One housing carries each finger of a prosthetic hand and its drive; 800 are needed a year. From the knuckle's axis, y points to the palm and z to the fingertip. A worm wheel, 16 mm across and 4 mm wide, turns on that axis in bushes of 7 × 1.7 mm, one of them in a cap that is pressed into the housing's side, 17.4 mm across and 1.6 mm thick at its rim. Its worm, 7 mm across, lies along z at y = -10.5, with a 5 × 2 mm bush from z = 3.3, an 8 × 3 mm ball bearing from z = -8.5, an 8 × 3.5 mm thrust bearing from z = -12.5, and below z = -15.1 a 10 mm gear motor with an M9 × 0.5 nose. The finger's fork leaves 10.2 mm between its cheeks, and must stop at -2° and 90°; there it presses 440 N down at y = 10.5. A 1 mm link pulls 380 N at y = -3, z = 4.9. The frame's pocket is 9.7 mm wide, with its floor at z = -21, its face at y = 1.5 and an M3 screw at z = -16.8.

Bores for wheel, worm and motor must lie true to each other, and the fist's load passes straight through, so the housing is milled from 7075.

The head is 9.6 mm wide, 0.3 mm clear of each cheek. A 1.4 mm wall, thinned to 1 mm round the cap, surrounds the wheel's pocket, which is open on one side so that the wheel can go in. Behind, the body widens to 12.5 mm below the fork, which leaves 1.2 mm on both sides of the 10.1 mm motor bore and 0.75 mm at its back.

A ledge at z = -6 reaches out to y = 12.5 and stops the closed finger. The finger lies on 2.8 × 9.6 mm of it, so 440 N is 16 MPa, and the load goes down the tang to the pocket's floor instead of through the teeth. The domed top stops the open finger.

The link lies in a recess 1 mm deep. The 1.7 mm wall that remains holds one wheel bush and the hole for the link's stud.

The part in build123d (millimetres):

```python
"""Knuckle housing."""

import math
from build123d import *

X, Y, Z = Vector(1, 0, 0), Vector(0, 1, 0), Vector(0, 0, 1)
LEAD_IN = 0.3
MODULE = 0.5
WORM_D = 6
WORM_SPAN = (-3.2, 2.8)
FINGER_TEETH = 30
WHEEL_W = 4
BUSH_D, BUSH_L, END_PLAY = 7, 1.7, 0.1
TIP_BUSH, TIP_BUSH_Z = (2, 5, 2), 3.3
LOW_BEARING, LOW_BEARING_Z, RING_FLOAT = (4, 8, 3), -8.5, 0.3  # MR84; its outer ring floats in the bore, so it takes no thrust
MOTOR_D = 10
MOTOR_FACE = -15.1
NOSE_D, NOSE_PITCH, NOSE_END = 9, 0.5, -12.5
CASE_W, CASE_TOP, CASE_END, DOME_R = 9.6, 6.5, -21, 3.5
CROWN, TUBE_W, TUBE_FRONT, FLARE = 5.8, 12.5, 5, (-12, -9.8)  # crown and front from the worm's axis
WORM_ROOM_D, WHEEL_GAP, HEAD_WALL = 7.4, 0.3, 1.4
CAP_T = 1.6
CAP_LEDGE = 0.4
TANG_Y, TANG_SCREW_Z = 1.5, -16.8
LEDGE_DOWN = 6
LEDGE_END = 12.5
LEDGE_ROOT_R = 1
STUD = (-3, 4.9)
RECESS_FROM = (-6, -0.6)
WALL_IN = WHEEL_W / 2 + END_PLAY
WALL_OUT = WALL_IN + BUSH_L
SHANK_D = 2


def front(y):
    """The plane at y that is seen from the back of the hand: x to the right, z up."""
    return Plane.XZ.offset(-y)


def block(x, y, z):
    (x0, x1), (y0, y1), (z0, z1) = sorted(x), sorted(y), sorted(z)
    return Solid.make_box(x1 - x0, y1 - y0, z1 - z0, Plane((x0, y0, z0)))


def both(width):
    return -width / 2, width / 2


def rod(at, way, d, length):
    return Solid.make_cylinder(d / 2, length, Plane(at, z_dir=way))


def bore(at, way, d, depth):
    add(rod(at, way, d, depth), mode=Mode.SUBTRACT)


def sink(at, way, d, above=1):
    """A 90 degree countersink that is d across at the face."""
    add(Solid.make_cone(d / 2, 0, d / 2, Plane(at, z_dir=way)), mode=Mode.SUBTRACT)
    if above:
        bore(at, -Vector(way), d, above)


def centres(teeth):
    return (teeth * MODULE + WORM_D) / 2


def pocket_r(teeth):
    return (teeth + 2) * MODULE / 2 + WHEEL_GAP


HEAD_R = pocket_r(FINGER_TEETH) + HEAD_WALL
LEDGE_ROOT = math.sqrt((HEAD_R + LEDGE_ROOT_R) ** 2 - (LEDGE_DOWN - LEDGE_ROOT_R) ** 2), LEDGE_ROOT_R - LEDGE_DOWN  # the centre of the round between head and ledge


def d_section(z, width, teeth):
    """The housing's half-round back at height z."""
    crown, flat = -centres(teeth) - CROWN, -centres(teeth) + TUBE_FRONT
    with BuildSketch(Plane.XY.offset(z)) as sketch:
        with BuildLine():
            Polyline((-width / 2, crown + width / 2), (-width / 2, flat), (width / 2, flat), (width / 2, crown + width / 2))
            ThreePointArc((width / 2, crown + width / 2), (0, crown), (-width / 2, crown + width / 2))
        make_face()
    return sketch.sketch.face()


def arch(y, grow, down, half=False):
    """The outline of the housing's dome, seen from the back."""
    with BuildSketch(front(y)) as sketch:
        with Locations((0, CASE_TOP + grow)):
            Rectangle(CASE_W + 2 * grow, CASE_TOP + grow - down, align=(Align.CENTER, Align.MAX))
        fillet(sketch.vertices().group_by(Axis.Y)[-1], DOME_R + grow)
        if half:
            split(bisect_by=Plane.YZ)
    return sketch.sketch.face()


def worm_bores():
    """Diameter and upper end of each step of the worm's bore."""
    return [(MOTOR_D + 0.1, MOTOR_FACE), (NOSE_D, NOSE_END + 0.8), (NOSE_D - NOSE_PITCH, NOSE_END + 1.7), (LOW_BEARING[1], LOW_BEARING_Z + LOW_BEARING[2] + RING_FLOAT),
            (WORM_ROOM_D, WORM_SPAN[1] + 0.2), (TIP_BUSH[1], TIP_BUSH_Z + TIP_BUSH[2]), (TIP_BUSH[1] - 0.55, TIP_BUSH_Z + TIP_BUSH[2] + 0.55)]


def gear_case(teeth, tang):
    worm_y, dome_y = -centres(teeth), -centres(teeth) - CROWN + CASE_W / 2
    with BuildPart() as case:
        extrude(arch(dome_y, 0, FLARE[1]), -dome_y, Y)
        revolve(arch(dome_y, 0, FLARE[1], half=True), Axis((0, dome_y, 0), -Z), 180)
        loft([d_section(FLARE[0], TUBE_W, teeth), d_section(FLARE[1], CASE_W, teeth)], ruled=True)
        extrude(d_section(CASE_END, TUBE_W, teeth), FLARE[0] - CASE_END, Z)
        add(block(both(CASE_W), (worm_y + TUBE_FRONT, tang), (CASE_END, 0)))
        add(rod((-CASE_W / 2, 0, 0), X, 2 * (pocket_r(teeth) + HEAD_WALL), CASE_W))
        for d, top in worm_bores():
            bore((0, worm_y, CASE_END), Z, d, top - CASE_END)
        sink((0, worm_y, CASE_END), Z, MOTOR_D + 0.1 + 2 * LEAD_IN, 0)
        bore((CASE_W / 2, 0, 0), -X, 2 * pocket_r(teeth), CASE_W / 2 + WALL_IN)
        bore((CASE_W / 2, 0, 0), -X, 2 * (pocket_r(teeth) + CAP_LEDGE), CAP_T)
        sink((CASE_W / 2, 0, 0), -X, 2 * (pocket_r(teeth) + CAP_LEDGE + LEAD_IN), 0)
        bore((0, 0, 0), -X, BUSH_D, CASE_W)
    return case.part


with BuildPart() as housing:
    add(gear_case(FINGER_TEETH, TANG_Y))
    with BuildSketch(Plane.YZ) as ledge:  # the stop of the closed finger
        Polygon((0, TANG_SCREW_Z), (TANG_Y, TANG_SCREW_Z), (TANG_Y, -HEAD_R), (LEDGE_END, -HEAD_R), (LEDGE_END, -LEDGE_DOWN), (0, -LEDGE_DOWN), align=None)
        Circle(HEAD_R)
        for corner, r in ((LEDGE_ROOT, LEDGE_ROOT_R), ((TANG_Y, -HEAD_R), 1.5), ((LEDGE_END, -HEAD_R), 2)):
            fillet(ledge.vertices().sort_by_distance(corner)[0], r)
        Circle(HEAD_R - 0.1, mode=Mode.SUBTRACT)
        split(bisect_by=Plane.YZ)
    extrude(amount=CASE_W / 2, both=True)
    with BuildSketch(Plane.YZ.offset(-WALL_OUT)):  # the link lies in this recess
        with Locations(RECESS_FROM):
            RectangleRounded(20, 20, 3.2, align=Align.MIN)
    extrude(amount=-2, mode=Mode.SUBTRACT)
    bore((0, *STUD), -X, SHANK_D, CASE_W)
    bore((0, TANG_Y, TANG_SCREW_Z), -Y, 3, TANG_Y + centres(FINGER_TEETH))

result = housing.part
```
